We need 400 a year of the outward half, y < 0, of the hollow link below a humanoid robot's right elbow; from the elbow's centre, with x forward, y left and z up in mm, it closes over an elbow drive 62 across that reaches y = -24.5 with cable plugs 5.5 high behind it, and it turns in a ball bearing of 30 bore and 4 width that begins at y = -34, the inner face of the fork's ear. Its other half brings M3 screws at (x, z) = (-40, -47), (-46, -80) and (4.5, -83), the first and last through 5 mm hollow dowels, and both halves hold a second drive that points down at x = -19, with its shoulder at z = -148.5, a 48 mm spigot and six M3 threads on a 56.5 circle. That drive's 50 N m peak loads the ball bearing with about 790 N; the arm's cable must leave through the bearing, and a side cover screws on with M3 at (-36, -66) and (-9, -80), on y = -23.

This half closes the link and gives it its second bearing. Both jobs go into one A356 investment casting with 2.5 mm walls; a separate pressed-in stub would need another fit.

The drum's end wall has its inside at y = -30.5, which leaves 6 mm behind the drive for plugs 5.5 high. From it a hollow stub stands out, turned to 30 mm over the bearing's 4 mm, with a 32.2 mm shoulder that touches only the inner ring. Its 26 mm bore passes the cable and leaves 2 mm of wall: 790 N over 176 mm² is 4.5 MPa.

The three joining screws end here in blind M3 threads, in bosses webbed to the wall. The hollow dowels are tight in this half, so they stay put when the link is opened. Half of the lower drive's seat is here, with three of its screw holes. Two bosses with M3 threads carry the cover.

The model, in build123d:

```python
"""Right elbow link outer."""

import math
from collections import namedtuple
from dataclasses import dataclass
from functools import cache
from build123d import *

GAP = 1  # between links that turn on each other
PILOT = 1.5  # depth to which an output flange enters its link
PIN_FIT = 0.02
SEAT_STOCK, SEAT_PLAY = 0.5, 0.6  # cast on a module's seat and faced off; the faced round is so much wider than the module
RACE_FIT = 0.01  # interference of a bearing's ring
LEAD = 0.4  # lead-in chamfer
ARM_WALL = 2.5
FAR = 600  # beyond any piece
PITCH = {2.5: 0.45, 3: 0.5, 4: 0.7, 5: 0.8, 6: 1, 8: 1.25, 10: 1, 16: 1}  # ISO 261
CLEAR = {2.5: 2.9, 2.9: 3.4, 3: 3.4, 4: 4.5, 5: 5.5, 6: 6.6}  # ISO 273 medium
CAP_HEAD = {2.9: 5.5, 3: 5.5, 4: 7, 5: 8.5, 6: 10}  # ISO 4762
SUNK_HEAD = 2.24  # ISO 10642, in diameters
X, Y, Z = Vector(1, 0, 0), Vector(0, 1, 0), Vector(0, 0, 1)
RING_TO_SUN = 4  # in teeth
LIP = 1.5
WINDING_ROOM = 2.5
CARRIER_PLATE, PLANET_ROOM = 2, 1  # the room beside both stages' planets, all together
RING_FLANGE_THICK = 1.5
RING_WALL = 1
BALL_WIDTH = 5
SPRING_ROOM = 0.6
BOARD, BOARD_ROOM, LID = 1.6, 3.7, 1.2
LID_RIM = 5.5


@dataclass(frozen=True)
class Module:
    """One size of joint module. Its output face lies on z = 0 and its body below; the levels are depths under that face."""
    name: str
    dia: float
    length: float
    wall: float  # of the link that it is screwed to
    cross: tuple  # crossed roller bearing: bore, outside, width, inner ring
    cross_at: float
    flange: float
    spigot: float
    screw: float
    circle: float
    hub_screw: float
    hub_circle: float
    dowel: float
    tooth: float  # gear module
    sun: int  # teeth
    planet: int
    shift: float  # of the suns' profile
    faces: tuple  # width of the slow and of the fast stage
    peg: tuple  # of the planet carrier in the flange: diameter, length
    peg_circle: float
    ring: float
    ring_pin: tuple  # diameter, length
    pin_circle: float  # where the small module's radial pins end, which leaves its ring gear a rim of 1.2 tooth depths; in the large one, the circle on which the pins stand
    shield_wall: float
    stator: float
    stack: float
    rotor: float
    ball: tuple  # rotor bearing: bore, outside
    disc: tuple  # on the rotor shaft: its distance from the front bearing, thickness
    sleeve: tuple  # of the fast sun, in the shaft: diameter, length
    bridge: tuple  # of the transistors on the driver board: radius, width
    lead: tuple  # of a phase lead: radius of its pad, diameter
    lead_hole: float  # radius at which it passes the rear plate, behind the end winding
    amps: float  # in a phase, at the peak torque
    peak: float  # N m
    rpm: float  # of the motor

    nose = property(lambda m: PILOT + GAP + m.wall)
    cast_nose = property(lambda m: m.nose + SEAT_STOCK)
    lip_at = property(lambda m: m.nose + LIP)
    flanged = property(lambda m: m.cross_at < m.nose)  # the output bearing's own outer ring is spigot and lip
    nested = property(lambda m: m.ring < m.rotor_bore)  # the gear set lies inside the rotor
    gear_at = property(lambda m: m.cross_at + m.cross[2])
    ring_at = property(lambda m: m.gear_at + CARRIER_PLATE)
    shield_at = property(lambda m: m.ring_at + sum(m.faces) + LIP + PLANET_ROOM)
    stack_at = property(lambda m: (m.ring_at + RING_FLANGE_THICK if m.nested else m.shield_at + m.shield_wall) + WINDING_ROOM)
    plate_at = property(lambda m: m.stack_at + m.stack + WINDING_ROOM)
    board_at = property(lambda m: m.length - LID - BOARD_ROOM - BOARD)
    lid_at = property(lambda m: m.board_at + BOARD)
    front_ball_at = property(lambda m: m.shield_at + 1 + SPRING_ROOM)
    rear_ball_at = property(lambda m: m.plate_at - BALL_WIDTH)
    shoulder = property(lambda m: m.cross[1] - 4)  # the housing's bore behind the output bearing
    ledge = property(lambda m: m.stator - 1)  # and before the stator
    shield = property(lambda m: m.ring - 2 * RING_WALL if m.nested else m.ledge)
    plate = property(lambda m: m.dia - 4)
    rotor_bore = property(lambda m: m.rotor - 7)
    lid_circle = property(lambda m: m.plate - LID_RIM - 0.5)
    sun_circle = property(lambda m: m.tooth * m.sun)
    ring_circle = property(lambda m: m.sun_circle * RING_TO_SUN)
    planet_circle = property(lambda m: m.ring_circle - m.tooth * m.planet)


SMALL = Module("Small", dia=62, length=60, wall=3, cross=(35, 51, 8, 42), cross_at=4, flange=43, spigot=48, screw=3, circle=56.5, hub_screw=4, hub_circle=28, dowel=3,
               tooth=0.5, sun=24, planet=36, shift=0.5, faces=(5, 2), peg=(6, 3), peg_circle=26, ring=55, ring_pin=(4, 5), pin_circle=52, shield_wall=1,
               stator=56, stack=20, rotor=44, ball=(12, 21), disc=(1, 7), sleeve=(10, 14), bridge=(17.2, 4), lead=(20.9, 1.7), lead_hole=22.3, amps=32, peak=50, rpm=8400)
LARGE = Module("Large", dia=86, length=62, wall=4, cross=(50, 66, 8, 55.5), cross_at=8, flange=55, spigot=64, screw=4, circle=77, hub_screw=5, hub_circle=36, dowel=4,
               tooth=0.6, sun=21, planet=31, shift=0.55, faces=(12, 3), peg=(8, 4), peg_circle=39, ring=56, ring_pin=(3, 10), pin_circle=75, shield_wall=2,
               stator=80, stack=27, rotor=65, ball=(17, 26), disc=(0.7, 3), sleeve=(13, 12), bridge=(25, 8), lead=(31.6, 2.6), lead_hole=33.3, amps=71, peak=145, rpm=6400)
TWIST_AT = Vector(-19, 0, -154)
Idler = namedtuple("Idler", "name bore outside width race groove")  # the ball bearing in the idle ear, and (radius, depth) along the cable's groove beside it
ARM_IDLER = Idler("Arm", 30, 37, 4, 32.2, ((20.5, 8), (30, 8), (38, 6)))
Fork = namedtuple("Fork", "module idler half ear barrel cap")  # half the gap, half the width over the ears, barrel's and cap's diameter
ARM_FORK = Fork(SMALL, ARM_IDLER, 34, 46, 71, 56)
STUB_BORE = 26
Tie = namedtuple("Tie", "at seat d dowelled", defaults=(3, False))
HOLLOW_DOWEL, HOLLOW_DOWEL_LENGTH, DOWELLED_EXTRA = {3: 5, 4: 6}, 5, 4  # outside for each thread; its screw is so much longer
DOWEL_PLAY = 0.03  # of a second dowel or a pivot between a link's halves, in its reamed seat
DOWELS_FAR, SLOT_RUN, SLOT_PLAY = 100, 0.4, 0.04  # further from the first, it stands in a slot: its straight length, and the play across it
WEB_REACH = 22
ELBOW_ROWS = ((-6, -35, 14, -34, 34, 4), (-30, -45, 4, -34, 34, 3.4), (-54, -52, -5, -32.5, 32.5, 2.8), (-72, -56, 10, -35, 35, 2.3),
              (-92, -57.5, 19, -38, 38, 2.05), (-114, -57.5, 19.5, -38.5, 38.5, 2), (-154, -56.5, 18.5, -37.5, 37.5, 2))
ELBOW_INSET = 2.8
ELBOW_TIES = [Tie((x, 0, z), 10, 3, dowelled) for x, z, dowelled in ((-40, -47, True), (-46, -80, False), (4.5, -83, True))]
ELBOW_STUDS, ELBOW_STUD_LEVEL = ((-36, -66), (-9, -80)), 23
Cut = namedtuple("Cut", "kind at way d depth along", defaults=(Vector(),))  # a machined round feature: its mouth, its way into the piece, and a slot's straight length
Casting = namedtuple("Casting", "body room recesses parting")  # outer body, what the core forms, what the cavity forms, parting plane


def block(x0, x1, y0, y1, z0, z1):
    return Solid.make_box(abs(x1 - x0), abs(y1 - y0), abs(z1 - z0), Plane((min(x0, x1), min(y0, y1), min(z0, z1))))


def post(d, at, way, length, draft=0):
    plane = Plane(Vector(at), z_dir=way)
    return Solid.make_cone(d / 2, d / 2 + length * math.tan(math.radians(draft)), length, plane) if draft else Solid.make_cylinder(d / 2, length, plane)


def ring_of(circle, turns):
    return [Vector(circle / 2 * math.cos(math.radians(t)), circle / 2 * math.sin(math.radians(t))) for t in turns]


def chamfered(profile):
    """Points (radius, z) of a closed profile given as (diameter, z) or (diameter, z, chamfer)."""
    corners, points = [Vector(p[0] / 2, p[1]) for p in profile], []
    for k, (given, here) in enumerate(zip(profile, corners)):
        neighbours = corners[k - 1], corners[(k + 1) % len(corners)]
        points += [here + (n - here).normalized() * given[2] for n in neighbours] if len(given) > 2 else [here]
    return [(p.X, p.Y) for p in points]


def half_section(profile):
    """The sketch that is revolved about z."""
    return Face(Wire.make_polygon([(r, 0, z) for r, z in chamfered(profile)]))


def revolved(profile):
    return Solid.revolve(half_section(profile), 360, Axis.Z)


def tap_drill_depth(cut):
    return cut.depth + 1.6 * PITCH[cut.d]


def cutters(cuts):
    """What the tools take away. drill: a through hole; flat: a counterbore; pocket: a milled round; seat: the same with a lead-in;
    floor: a faced round; back: the same behind a wall; groove: an undercut at a pocket's floor; journal: a round left standing; ream: a dowel hole; slot: an oblong one;
    tap: a blind thread; thread: a through thread; sink: a 90 degree countersink."""
    solids = []
    for cut in cuts:
        d, depth = cut.d, cut.depth
        if cut.kind == "slot":
            a, r = cut.along.length / 2, (d + SLOT_PLAY) / 2
            solids.append(frame(cut.at, cut.way, cut.along) * joined(block(-a, a, -r, r, 0, depth), *(post(2 * r, X * end, Z, depth) for end in (a, -a))))
            continue
        if cut.kind == "tap":
            core, end = d - PITCH[d], tap_drill_depth(cut)
            side = [(d, 0), (d, depth), (core, depth), (core, end), (0, end + 0.3 * core)]
        elif cut.kind == "ream":
            side = [(d, 0), (d, depth), (d - 0.2, depth), (d - 0.2, depth + 0.6), (0, depth + 0.6 + 0.3 * (d - 0.2))]
        elif cut.kind == "sink":
            side = [(d, -depth), (d, 0), (0, d / 2)]
        elif cut.kind == "seat":
            side = [(d + 2 * LEAD, 0), (d, LEAD), (d, depth), (0, depth)]
        elif cut.kind == "journal":
            side = [(d - 2 * LEAD, 0), (d, LEAD), (d, depth), (d + 6, depth), (d + 6, -1), (0, -1)]
        else:
            side = [(d, 0), (d, depth), (0, depth)]
        solids.append(Plane(Vector(cut.at), z_dir=cut.way) * revolved([(0, side[0][1]), *side]))
    return solids


def sunk_hole(d, at, way, depth):
    return [Cut("drill", at, way, CLEAR[d], depth), Cut("sink", at, way, SUNK_HEAD * d, 0.2)]


def tapped(d, at, way, engaged):
    """A blind thread for a screw that enters so far."""
    return Cut("tap", at, way, d, round(engaged + 1.6 * PITCH[d], 1))


def point_in(place, point):
    return (place * Pos(Vector(point))).position


def way_in(place, way):
    return point_in(place, way) - place.position


def placed(place, cuts):
    return [c._replace(at=point_in(place, c.at), way=way_in(place, c.way), along=way_in(place, c.along)) for c in cuts]


def frame(at, z_dir, x_dir=None):
    return Location(Plane(origin=Vector(at), x_dir=x_dir, z_dir=z_dir))


def fair(rows, count):
    """So many rows at even steps, on curves that pass through the given rows and never overshoot them."""
    steps = [math.hypot(b[0] - a[0], max(abs(v - u) for u, v in zip(a[1:], b[1:]))) for a, b in zip(rows, rows[1:])]
    rates = [[(v - u) / h for u, v in zip(a, b)] for a, b, h in zip(rows, rows[1:], steps)]
    slopes = [rates[0], *([2 * p * q / (p + q) if p * q > 0 else 0 for p, q in zip(a, b)] for a, b in zip(rates, rates[1:])), rates[-1]]
    out = []
    for i in range(count):
        s, k = i * sum(steps) / (count - 1), 0
        while k < len(steps) - 1 and s > steps[k]:
            s, k = s - steps[k], k + 1
        t, h = s / steps[k], steps[k]
        out.append([(1 + 2 * t) * (1 - t) ** 2 * a + t * (1 - t) ** 2 * h * p + t * t * (3 - 2 * t) * b + t * t * (t - 1) * h * q
                    for a, b, p, q in zip(rows[k], rows[k + 1], slopes[k], slopes[k + 1])])
    return out


def lofted(rings, wall):
    """A smooth solid through level rings of points, drawn in by wall."""
    wires = []
    for k, ring in enumerate(rings):
        below, above, points = rings[max(k - 1, 0)], rings[min(k + 1, len(rings) - 1)], []
        for i, p in enumerate(ring):
            out = (ring[(i + 1) % len(ring)] - ring[i - 1]).cross(Z).normalized()
            rise = above[i] - below[i]
            points.append(p - out * wall * min(math.hypot(1, rise.dot(out) / rise.Z), 4))
        wires.append(Wire([Edge.make_spline(points, periodic=True, parameters=list(range(len(points) + 1)))]))
    return Solid.make_loft(wires)


@cache
def skin(rows, wall=0, count=20):
    """A limb through rows (z, x0, x1, y0, y1, n); n is how full the section is: 2 an ellipse, 6 nearly square."""
    rings, ways = [], ring_of(2, (135 + 360 * k / 28 for k in range(28)))
    for z, x0, x1, y0, y1, n in fair(rows, count):
        reach = [(abs(w.X) ** n + abs(w.Y) ** n) ** (-1 / n) for w in ways]
        rings.append([Vector((x0 + x1 + (x1 - x0) * w.X * r) / 2, (y0 + y1 + (y1 - y0) * w.Y * r) / 2, z) for w, r in zip(ways, reach)])
    return lofted(rings, wall)


def beyond(plane, stock=0):
    """All that lies on the plane's positive side, and stock more."""
    return Solid.make_box(2 * FAR, 2 * FAR, FAR, Plane(plane.from_local_coords((-FAR, -FAR, -stock)), plane.x_dir, plane.z_dir))


def whole(shapes):
    """The result of a boolean as one shape."""
    solids = shapes.solids()
    return solids[0] if len(solids) == 1 else Compound(solids)


def common(a, b):
    return whole(a.intersect(b))


def less(a, *others):
    return whole(a.cut(*others))


def joined(a, *others):
    return whole(a.fuse(*others))


def shell_of(casting, cuts=()):
    """A cast or moulded shell: its outer body, hollowed, recessed and machined."""
    with BuildPart() as shell:
        add(casting.body)
        for room in casting.room:
            add(room, mode=Mode.SUBTRACT)
        if casting.recesses:
            add(casting.recesses, mode=Mode.SUBTRACT)
        if cuts:
            add(cutters(cuts), mode=Mode.SUBTRACT)
    return shell.part


CASE_TURNS = {SMALL: range(0, 360, 60), LARGE: range(15, 360, 30)}


def case_holes(m, place):
    return placed(place, [cut for p in ring_of(m.circle, CASE_TURNS[m]) for cut in sunk_hole(m.screw, p - Z * (PILOT + GAP), -Z, m.wall + SEAT_STOCK)])


def case_cuts(m, place, inside=False):
    """Faced seat, spigot hole and countersunk holes in the wall that carries a housing. inside: seat and spigot hole are cut from there, in one set-up with the link's rim and dowel holes."""
    through = m.wall + SEAT_STOCK
    if inside:
        seat = [Cut("floor", -Z * m.cast_nose, Z, m.dia + SEAT_PLAY, SEAT_STOCK), Cut("seat", -Z * m.nose, Z, m.spigot, through)]
    else:
        seat = [Cut("seat", -Z * (PILOT + GAP), -Z, m.spigot, through), Cut("back", -Z * m.nose, -Z, m.dia + SEAT_PLAY, SEAT_STOCK)]
    return placed(place, seat) + case_holes(m, place)


def spigot_core(m, place):
    return place * post(m.spigot - 2, -Z * (m.nose + 1), Z, m.wall + 2)


def on_side(parting, cuts):
    return [cut for cut in cuts if parting.to_local_coords(Vector(cut.at)).Z > -cut.d / 2]


def parting_at(at, way):
    return Plane(Vector(at), z_dir=way)


def half_of(body, room, parting, stock, recesses=(), tongue=None, notch=None):
    """The casting on one side of a parting, with stock on its rim. A tongue reaches across into the other half's notch."""
    side = beyond(parting, stock)
    side = joined(side, tongue) if tongue else less(side, notch) if notch else side
    return Casting(common(body, side), list(room), list(recesses), parting)


def tie_posts(ties, out):
    """Bosses across the parting, thicker round the heads, which lie toward out."""
    return [frame(at, out) * revolved([(0, -150), (2.3 * d, -150), (2.3 * d, seat - 4), (CAP_HEAD[d] + 3.6, seat - 2), (CAP_HEAD[d] + 3.6, 150), (0, 150)]) for at, seat, d, dowelled in ties]


def webbed_posts(ties, out, ways, half=0.8):
    """The bosses, each with a web that runs this way to the wall beside it; half: half its thickness, in screw diameters."""
    return [joined(boss, frame(at, out, way) * block(0, WEB_REACH, -half * d, half * d, -140, 140)) for boss, (at, seat, d, dowelled), way in zip(tie_posts(ties, out), ties, ways)]


def tie_depth(tie):
    """How far its screw passes the parting."""
    return 2 * tie.d + DOWELLED_EXTRA * tie.dowelled


def tie_cuts(ties, out, heads, reach=24):
    """The dowels are tight in the tapped half; the other half slides on, and its second seat takes up their distance."""
    seats = [Cut("ream", Vector(tie.at), out if heads else -out, HOLLOW_DOWEL[tie.d] - PIN_FIT * (not heads), HOLLOW_DOWEL_LENGTH / 2 + 0.2) for tie in ties if tie.dowelled]
    if heads:
        if seats:
            span = seats[1].at - seats[0].at
            seats[1] = seats[1]._replace(kind="slot", along=span.normalized() * SLOT_RUN) if span.length > DOWELS_FAR else seats[1]._replace(d=seats[1].d + DOWEL_PLAY)
        return seats + [cut for at, seat, d, dowelled in ties for cut in (Cut("drill", Vector(at), out, CLEAR[d], seat), Cut("flat", Vector(at) + out * (seat + reach), -out, CAP_HEAD[d] + 0.6, reach))]
    return seats + [tapped(tie.d, Vector(tie.at), -out, tie_depth(tie)) for tie in ties]


def output_of(fork, place, clock=0):
    """Where the module lies in a fork. A fork's z points to its driven ear, and its x to the ears' root."""
    return place * Pos(0, 0, fork.half + PILOT) * Rot(0, 0, clock)


def barrel(fork, place):
    """A drum with a hollow stub for the idle ear's bearing."""
    side, end = fork.half - GAP, -fork.half - fork.idler.width
    return place * revolved([(0, side), (fork.barrel, side, 2), (fork.barrel, -side, 2), (fork.idler.race, -side), (fork.idler.race, end), (0, end)])


def barrel_room(fork, place):
    m = fork.module
    side, wall, end, seat = fork.half - GAP, m.wall - 1 if m is LARGE else ARM_WALL, -fork.half - fork.idler.width - 1, fork.half + PILOT - m.cast_nose
    return place * revolved([(0, side + 1), (m.spigot - 2, side + 1), (m.spigot - 2, seat), (m.dia + 1.6, seat), (m.dia + 1.6, wall - side),
                             (STUB_BORE, wall - side), (STUB_BORE, end), (0, end)])


def barrel_cuts(fork, place, clock, driven):
    if driven:
        return case_cuts(fork.module, output_of(fork, place, clock), inside=True)
    return placed(place, [Cut("journal", -Z * (fork.half + fork.idler.width), Z, fork.idler.bore + RACE_FIT, fork.idler.width)])


def stud_spots(studs, level, side):
    return [Vector(x, side * level, z) for x, z in studs]


def stud_cuts(spots, out):
    return [tapped(3, spot, -out, 6) for spot in spots]


ELBOW_BARREL, ELBOW_CLOCK, TWIST_CASE = frame((0, 0, 0), -Y, Z), -30, frame(TWIST_AT, -Z, -Y) * Rot(0, 0, 60)


@cache
def elbow_body():
    neck = common(skin(ELBOW_ROWS, ELBOW_INSET), beyond(Plane.XY.offset(TWIST_AT.Z + PILOT + GAP)))
    studs = [post(14, spot - Y * side * 10, Y * side, 40) for side in (1, -1) for spot in stud_spots(ELBOW_STUDS, ELBOW_STUD_LEVEL, side)]
    hollow = less(common(skin(ELBOW_ROWS, ELBOW_INSET + ARM_WALL), block(-FAR, FAR, -FAR, FAR, TWIST_AT.Z + SMALL.cast_nose, -12)), *webbed_posts(ELBOW_TIES, -Y, (-X, -X, X)), *studs)
    return joined(barrel(ARM_FORK, ELBOW_BARREL), neck), [hollow, barrel_room(ARM_FORK, ELBOW_BARREL), spigot_core(SMALL, TWIST_CASE)]


def elbow_casting(driven, stock=0):
    """Holds the elbow module and the twist module."""
    side = -1 if driven else 1
    return half_of(*elbow_body(), parting_at((0, 0, 0), Y * side), stock, [post(10, spot, Y * side, 30) for spot in stud_spots(ELBOW_STUDS, ELBOW_STUD_LEVEL, side)])


def elbow_cuts(driven):
    side = -1 if driven else 1
    return (barrel_cuts(ARM_FORK, ELBOW_BARREL, ELBOW_CLOCK, driven) + tie_cuts(ELBOW_TIES, -Y, driven, 20) + on_side(parting_at((0, 0, 0), Y * side), case_cuts(SMALL, TWIST_CASE))
            + stud_cuts(stud_spots(ELBOW_STUDS, ELBOW_STUD_LEVEL, side), Y * side))


@cache
def make_left_elbow_link_outer():
    return shell_of(elbow_casting(driven=False), elbow_cuts(driven=False))


piece = make_left_elbow_link_outer()

with BuildPart() as mirrored:
    add(piece)
    mirror(about=Plane.XZ, mode=Mode.REPLACE)

result = mirrored.part
```
